A conductor bar runs beside a robot's bridge girder, and five of these supports hold it, 870 mm apart; that makes 100 a year. Each lies across the girder's top chord, a 50 mm wide galvanised steel tube. The bar hangs parallel to the chord, 420 mm from its centre line. Its hangers are 16 mm rods that end level with the chord's top face, each with an M8 thread 13 mm deep in its upper end. The bar weighs 6.5 kg, but a fitter may lean on one support with 300 N. Everything stands in the rain, and nothing limits the room above the chord.

The fitter's hand is the load that counts. From the chord's edge to the hanger is 395 mm, so 300 N gives 119 N·m. A stock 40 x 40 x 2 mm tube, with its rounded corners, has a section modulus of 3470 mm³ and sees 34 MPa; its tip sinks about 0.4 mm. A 36 mm tube would be strong enough too, but 36 mm is not a stock size of square tube, and 54 m a year is too little to have it rolled.

I saw it to 540 mm and weld it across the chord. It runs 30 mm past the hanger and 90 mm past the chord's centre on the other side, which gives the weld a full crossing.

The hanger is screwed up from inside the tube. The lower wall has a 9 mm hole for an M8 cap screw, and the upper wall a 15 mm hole that lets the 13 mm head and the key through. The ends stay open, so zinc and rain run out.

CAD program (CadQuery, mm):

```python
"""Girder outrigger."""

import cadquery as cq

CLEAR = {3: 3.4, 4: 4.5, 5: 5.5, 6: 6.6, 8: 9, 10: 11, 12: 13.5}
ACCESS = {8: 15, 10: 18}  # lets a screw's head through a tube's near wall
OUTRIGGER = 40  # a stock size of square tube
GIRDER_CONDUCTOR_OFF = 420


def box_tube(w, h, wall, length):
    """Hollow section along z, centred on the origin."""
    inside = cq.Workplane("XY").box(w - 2 * wall, h - 2 * wall, length).edges("|Z").fillet(wall / 2)
    return cq.Workplane("XY").box(w, h, length).edges("|Z").fillet(1.5 * wall).cut(inside)


def outrigger(reach):
    """Lies across a chord, and carries the conductor bar that far beside it.

    It runs along z with y up; the chord's centre line lies at z = 30 - reach / 2, its top face at y = -OUTRIGGER / 2.
    """
    screw = cq.Workplane("XZ", origin=(0, 0, reach / 2 + 30))
    return (
        box_tube(OUTRIGGER, OUTRIGGER, 2, reach + 120)
        .cut(screw.circle(CLEAR[8] / 2).extrude(OUTRIGGER))
        .cut(screw.circle(ACCESS[8] / 2).extrude(-OUTRIGGER))
    )


result = outrigger(GIRDER_CONDUCTOR_OFF)
```
